A small servo hangs under a plate and carries a whole robot arm on its shaft. This piece holds the servo's ears up against that plate. Measure from the middle of the servo case.

The case is 22.8 × 12.2 mm and passes through the piece. The ears reach 16.15 mm each way along its length and are 12.2 mm wide and 2.5 mm thick. The plate above takes two M3 screws, 9.6 mm to each side of the middle. A flat lead, 3.6 × 1.2 mm, stands out of one end of the case below the ears, and the piece has to go on past it. The plate's supporting screws stand 24 mm to each side.

The arm's weight and tipping press up to 9 N on either ear. Indoor use. We build 500 arms a year with one in each; the maker is a small laser-cutting shop.

The load sits at the ears, about 14 mm from the line of the two screws, so the sides of this frame bend. That sets the width.

At 35 mm wide, each side rail is 11.25 mm, or 8 mm beside its 3.2 mm screw hole. With 3 mm acrylic, 9 N on one ear gives 9 × 13.8 / 2 = 62 N mm a rail on 12 mm³: about 5 MPa. A 25 mm collar would leave 3 mm beside the hole and see over 13 MPa.

The screws bend the same rails, since the ears keep the collar 2.5 mm off the plate. Turn each screw only an eighth of a turn past touching. That pulls with about 8 N: 8 × 13.8 / 2 = 55 N mm a rail, under 5 MPa. The arm's load first relieves the ears' grip on the plate, so the two don't add in full. Screws drawn up to close the gap would crack the collar.

The length is 32.3 mm, level with the ears' ends. The window has 0.15 mm of clearance round the case. A notch 5.4 mm wide and 2 mm deep at one end lets the collar slide over the lead. It leaves an end wall 2.6 mm wide, the weakest place: half the ear's load acts about 3 mm from the middle and the screw holds at 9.6 mm, so 9 N gives 9 / 2 × 6.6 = 30 N mm on 3.9 mm³, nearly 8 MPa. Everything is one laser-cut outline with 3 mm corners.

The part in CadQuery (millimetres):

```python
"""Base collar."""

import cadquery as cq

STOCK = 3  # cast acrylic sheet, bought 2.8 to 3.2 thick
T = STOCK  # set to the batch's measured thickness before cutting
FREE = 3.2  # hole in which an M3 screw turns
SERVO_L, SERVO_W = 22.8, 12.2
EAR_L = 32.3
WINDOW = (SERVO_L + 0.3, SERVO_W + 0.3)
COLLAR_PITCH, LEAD_NOTCH = 19.2, (2, 5.4)
BASE_COLLAR_W = 35  # its rails carry the arm's weight and tipping moment


def servo_seat(hole, lead_notch=False):
    """Window for a servo whose lead end points to -x, and the holes of its two collar screws."""
    seat = cq.Workplane("XY").rect(*WINDOW).extrude(T)
    if lead_notch:
        length = WINDOW[0] / 2 + LEAD_NOTCH[0]
        seat = seat.union(
            cq.Workplane("XY").center(-length / 2, 0).rect(length, LEAD_NOTCH[1]).extrude(T)
        )
    screws = (
        cq.Workplane("XY")
        .pushPoints([(0, -COLLAR_PITCH / 2), (0, COLLAR_PITCH / 2)])
        .circle(hole / 2)
        .extrude(T)
    )
    return seat.union(screws)


result = (
    cq.Workplane("XY")
    .rect(EAR_L, BASE_COLLAR_W)
    .extrude(T)
    .edges("|Z")
    .fillet(3)
    .cut(servo_seat(FREE, lead_notch=True))
)
```
